We balance a 1.6 kg camera about its tilt axis by sliding it fore and aft, and need the plate that it slides on. Put the datum under the tilt axis, y to the rear.

The plate lies on a shelf 36 mm wide, centred at y = −38. The shelf has a crosswise slot for two M4 screws, 24 mm apart, which come from below and let your plate slide sideways as well. Behind the shelf there is free air underneath.

The camera is held from below by one 1/4-20 screw with a 14 mm collar. Its socket must be able to stand anywhere from y = 6 to 56. Two rubber strips, 12 × 76 mm, go under the camera to stop it turning.

In a pull-out the camera presses down with 47 N. The picture suffers if the plate is springy. Number: 80 a year.

The camera's screw can sit 76 mm behind the shelf's edge, so this is a cantilever and stiffness decides its thickness. At 4 mm thick and 44 wide, less the slot, 47 N bends it by at most 47 × 76³ / (3 × 69,000 × 200) = 0.5 mm, with 30 MPa at the shelf's edge. That is acceptable for a pull-out.

It is laser-cut from 6061-T6. The M4 holes, at x = ±12 and y = −38, are tapped in the plate, so the screws can be slackened from below without a loose nut.

A slot 6.6 mm wide lets the 1/4-inch screw travel the full 50 mm. The 14 mm collar bears on both of its sides. The 44 mm width leaves room for a rubber strip on each side of the slot. The plate runs from y = −52 to 66, so it covers most of the shelf and closes the slot with 6.7 mm of metal at the rear.

CAD program (build123d, mm):

```python
"""Camera plate. The camera slides along its slot to balance the tilt axis, which lies over y = 0."""

from build123d import *

M4 = 4
CRADLE_Y = -38
SLIDE_PITCH = 24
FORE_TRAVEL = 50
CAMERA_PLATE_T = 4
CAMERA_PLATE_W = 44
CAMERA_PLATE_Y = (-52, 66)
CAMERA_Y = 31
TRIPOD_CLEAR = 6.6
PLATE_SCREWS = [(sign * SLIDE_PITCH / 2, CRADLE_Y) for sign in (1, -1)]
CUT = Mode.SUBTRACT


def holes(points, d):
    """Round holes in the open sketch."""
    with Locations(*points):
        Circle(d / 2, mode=CUT)


front, back = CAMERA_PLATE_Y
with BuildPart() as plate:
    with BuildSketch():
        with Locations((0, (front + back) / 2)):
            RectangleRounded(CAMERA_PLATE_W, back - front, 6)
        with Locations((0, CAMERA_Y)):
            SlotCenterToCenter(FORE_TRAVEL, TRIPOD_CLEAR, rotation=90, mode=CUT)
        holes(PLATE_SCREWS, M4)
    extrude(amount=CAMERA_PLATE_T)

result = plate.part
```
